- Seals the joint between a motor's flat side and the hollow cast pedestal that carries its power connector.
- Pedestal foot: 33.5 mm square, with a 26 mm square opening for the leads. A boss of 3 mm radius round each screw juts into the opening.
- Four M3 screws on a 23 mm square. Their tapped holes pass through the motor's wall and are shut by thread sealant.
- Raised lands at the foot's corners meet the motor metal to metal and set a gap of 1.2 mm. They reach 1.2 mm inward past the screws' axes, and their inner corners are rounded to 0.6 mm.
- Splash water (IP44), oil mist, warm motor housing.
- The joint may be opened for repair.
- Annual need: 12,000.

The gap is fixed by metal, so thickness alone sets the squeeze: 1.5 mm sheet in 1.2 mm gives 20%, however hard the screws are tightened. NBR stands oil, and a flat shape needs only a steel-rule die.

The outline is the foot's 33.5 mm square, with each corner notched to 1.8 mm inward past the screw's axis. That keeps the rubber 0.6 mm off the lands' straight sides and 0.35 mm off their rounded inner corners, so it can't be trapped between them.

Along the sides the band is 3.75 mm wide. Round each screw it passes on the inside as a 3.1 mm strip, wide enough to handle. The pedestal's boss presses only 1.2 mm of that strip, between radii of 1.8 and 3 mm. This is the narrowest part of the seal and the place to watch in the splash test.

The screws stand in the notches, outside the rubber, so the gasket doesn't keep water out of their holes. Only the thread sealant does, and it must be renewed whenever the joint is opened.

The part in build123d (millimetres):

```python
"""Pedestal gasket."""

from build123d import *

GASKET_T = 1.5
GASKET_NOTCH = 1.8
POWER = (30.2, 23, 22.2, 14, 19, 4)  # shell 14S, 7/8-20
PEDESTAL_BASE = 33.5
PEDESTAL_ROOM = 26


def square(pitch):
    return [(sx * pitch / 2, sy * pitch / 2) for sx in (1, -1) for sy in (1, -1)]


def clover(width, pitch, boss_r, corner_r):
    """A square opening that passes round four screw bosses."""
    with BuildSketch() as sketch:
        Rectangle(width, width)
        with Locations(square(pitch)):
            Circle(boss_r, mode=Mode.SUBTRACT)
        with Locations(square(pitch + 2 * boss_r)):
            Rectangle(2 * boss_r, 2 * boss_r, mode=Mode.SUBTRACT)
        fillet([v for v in sketch.vertices() if max(abs(v.X), abs(v.Y)) > width / 2 - 0.01], corner_r)
    return sketch.sketch


width = PEDESTAL_BASE
pitch = POWER[1]
opening = clover(PEDESTAL_ROOM, POWER[1], GASKET_NOTCH + 3.1, 0.8)

with BuildPart() as sheet:
    with BuildSketch() as sketch:
        Rectangle(width, width)
        with Locations(square(pitch - 2 * GASKET_NOTCH + width)):
            RectangleRounded(width, width, GASKET_NOTCH, mode=Mode.SUBTRACT)
        fillet([v for v in sketch.vertices() if max(abs(v.X), abs(v.Y)) > width / 2 - 0.01], 0.8)
        add(opening, mode=Mode.SUBTRACT)
    extrude(amount=GASKET_T)

result = sheet.part
```
